A tool bracket hangs under an underwater vehicle, clamped to its two rails. Two of these bars join the bracket's sides and form the clamp's lower jaws. Positions are across from the centreline and up from the floor, in mm.

- Rails: tubes 32 across with a 2 mm wall, at ±77, height 37. Each has a 4.5 mm hole in its underside over the bar.
- Side bars: inner faces at ±94, with countersunk M5 screws at height 11.
- Load on each rail seat: 385 N down from the clamp and 61 N from the vehicle's weight; 50 N fore and aft from a tow, which must hold even if the clamp slackens.
- The bar must stay off the floor, on which the side bars stand.
- Sea water, with grit.
- Production: 300 a year.

Each end has a round seat of 16 mm radius that holds a quarter of the rail's girth, so the rail centres itself and still lifts out. A 4 mm pin, pressed into a 3.98 mm hole at the bottom of the seat, enters the rail's wall. If friction fails, 50 N puts only 4 MPa of shear on it.

The loads press down 17 mm inboard of the side bars: 446 x 17 = 7.6 N m. Between the seats the bar is 12 mm high and 10 mm thick, which gives 32 MPa. Under the rails it is 19 mm high, which leaves room for the pin and the M5 thread in each end.

Its underside is 2 mm above the floor.

The outline is flat, so it is laser-cut from 10 mm plate of 6061-T6. Ends and pin holes are then tapped and reamed in one jig, and the bar is tumbled and anodised against the sea.

The model, in CadQuery:

```python
"""Cross bar. The clamp's lower jaw: each rail lies in a seat, on a pin that enters its wall and takes the tow.."""

import math
import cadquery as cq

FRAME_T = 10
RAIL_Y = 77
RAIL_Z = 37
RAIL_R = 16
RAIL_WALL = 2
BAR_Y = 94
CROSS_BAR_SCREW_Z = 11
CROSS_BAR_Z, CROSS_BAR_WAIST, SEAT_ANGLE, BRACKET_PIN = (2, 14), 50, 45, (4, 10)
COARSE = {2.5: 0.45, 3: 0.5, 4: 0.7, 5: 0.8, 6: 1, 8: 1.25}


def tapped(at, size, length):
    """A tapped hole towards -x with that length of full thread, drilled two pitches deeper."""
    step = COARSE[size]
    r, depth = round(size - step + 0.01, 1) / 2, round(length + 2 * step, 1)
    return (
        cq.Workplane("XY", origin=at)
        .polyline([(2, 0), (2, size / 2), (-length, size / 2), (-length, r), (-depth, r), (-depth - 0.6 * r, 0)])
        .close()
        .revolve(360, (0, 0, 0), (1, 0, 0))
    )


def reamed(at, d, depth):
    """A reamed hole towards -y."""
    r = d / 2
    return (
        cq.Workplane("XY", origin=at)
        .polyline([(0, 2), (r, 2), (r, -depth), (0, -depth - 0.6 * r)])
        .close()
        .revolve(360, (0, 0, 0), (0, 1, 0))
    )


low, high = CROSS_BAR_Z
top = RAIL_Z - RAIL_R * math.cos(math.radians(SEAT_ANGLE))

# starboard half, cut to its outline
half = (
    cq.Workplane("XY")
    .polyline([(0, low), (BAR_Y, low), (BAR_Y, top), (RAIL_Y - RAIL_R, top), (CROSS_BAR_WAIST, high), (0, high)])
    .close()
    .extrude(FRAME_T / 2, both=True)
)
for x, y, r in [(BAR_Y, top, 1), (RAIL_Y - RAIL_R, top, 2), (CROSS_BAR_WAIST, high, 8)]:
    half = half.edges("|Z").edges(cq.selectors.NearestToPointSelector((x, y, 0))).fillet(r)

# the rail's seat
rail = cq.Workplane("XY").center(RAIL_Y, RAIL_Z).circle(RAIL_R).extrude(FRAME_T, both=True)

half = (
    half.cut(rail)
    .cut(tapped((BAR_Y, CROSS_BAR_SCREW_Z, 0), 5, 11.5))
    .cut(reamed((RAIL_Y, RAIL_Z - RAIL_R, 0), BRACKET_PIN[0] - 0.02, BRACKET_PIN[1] - RAIL_WALL + 0.5))
)

result = half.mirror("YZ", union=True)
```
